This piece closes the top of a toy-sized robot's torso and carries its turning head. Measure from the neck axis on the upper face: x sideways, y backward, z up, in mm.
- The head's drive stands on it with a 20 mm disc: four M2 threads on a 14 mm circle, at 45 degrees to x. A central M3 screw with a 5.6 mm head is driven from below.
- The head weighs 70 g; its drive can twist with 1.67 N m.
- Front and back walls have their inner faces at y ±19.25. Their M2 screws enter at x -40, 0 and 40, at z -4.5, and can't be reached from inside once the frame is closed.
- Side walls have their inner faces at x ±53.
- A servo lead and the eye light's lead must come down behind the disc, plugs first; the plugs measure 7.7 x 2.5 and 5.9 x 4.5. Both leads then run in one 4 mm sleeve, which slides there as the head turns.
- 500 a year.

A shallow channel does this: a flat top for the head and two flanges for the walls, from one laser-cut blank of 1.2 mm 5052-H32 with two bends. It is 105.2 mm long, so it drops between the side walls with 0.4 mm at each end, and its flanges are 38.5 mm apart outside, flush with the front and back walls.

The 9 mm flanges carry captive clinch nuts at mid-height, since nobody can hold a loose nut inside. Each 3.6 mm nut hole starts 0.3 mm below the bend, so it is drilled after bending and stays round.

At stall each of the four disc screws takes 1670/(4 x 7) = 60 N. The 6.2 mm centre hole passes the M3 head. The leads' slot, 12 x 5 mm, is centred at (8.5, 11.9); its nearest edge is 10.4 mm from the axis, just outside the disc.

CAD program (CadQuery, mm):

```python
"""Top plate. Its upper face is z = 0."""

import math
import cadquery as cq

SHEET = 1.2  # the inside bend radius is one thickness
M2_CLEAR = 2.4
FORK_PLAY = 0.4  # between each end of the plate and the side wall
CLINCH_HOLE = 3.6
PAD = 19.25  # from the neck axis to the inner faces of front and back wall
HORN_CIRCLE = 14
WEB_HOLES = [(HORN_CIRCLE / 2 * math.cos(a), HORN_CIRCLE / 2 * math.sin(a)) for a in map(math.radians, (45, 135, 225, 315))]
WEB_HOLE = 6.2
TOP = 91.5
SIDE_X = 53  # inner face of the side walls
BETWEEN = PAD
TOP_SCREWS = [(-40, 87), (0, 87), (40, 87)]
TOP_FLANGE = 9
NECK_PORT = (8.5, 11.9)
PORT_SLOT = (12, 5)


def bent_block(width, height, radius):
    """A block as long as the plate, standing on the flange ends, with its upper long edges rounded."""
    return (
        cq.Workplane("XY", origin=(0, 0, -TOP_FLANGE))
        .box(2 * (SIDE_X - FORK_PLAY), width, height, centered=(True, True, False))
        .edges("|X and >Z")
        .fillet(radius)
    )


plate = bent_block(2 * BETWEEN, TOP_FLANGE, 2 * SHEET).cut(
    bent_block(2 * (BETWEEN - SHEET), TOP_FLANGE - SHEET, SHEET)
)

plate = (
    plate.copyWorkplane(cq.Workplane("XY"))
    .circle(WEB_HOLE / 2)
    .pushPoints(WEB_HOLES)
    .circle(M2_CLEAR / 2)
    .pushPoints([NECK_PORT])
    .slot2D(*PORT_SLOT)
    .cutBlind(-SHEET)
)

plate = plate.cut(
    cq.Workplane("XZ")
    .pushPoints([(x, z - TOP) for x, z in TOP_SCREWS])
    .circle(CLINCH_HOLE / 2)
    .extrude(BETWEEN, both=True)
)

result = plate
```
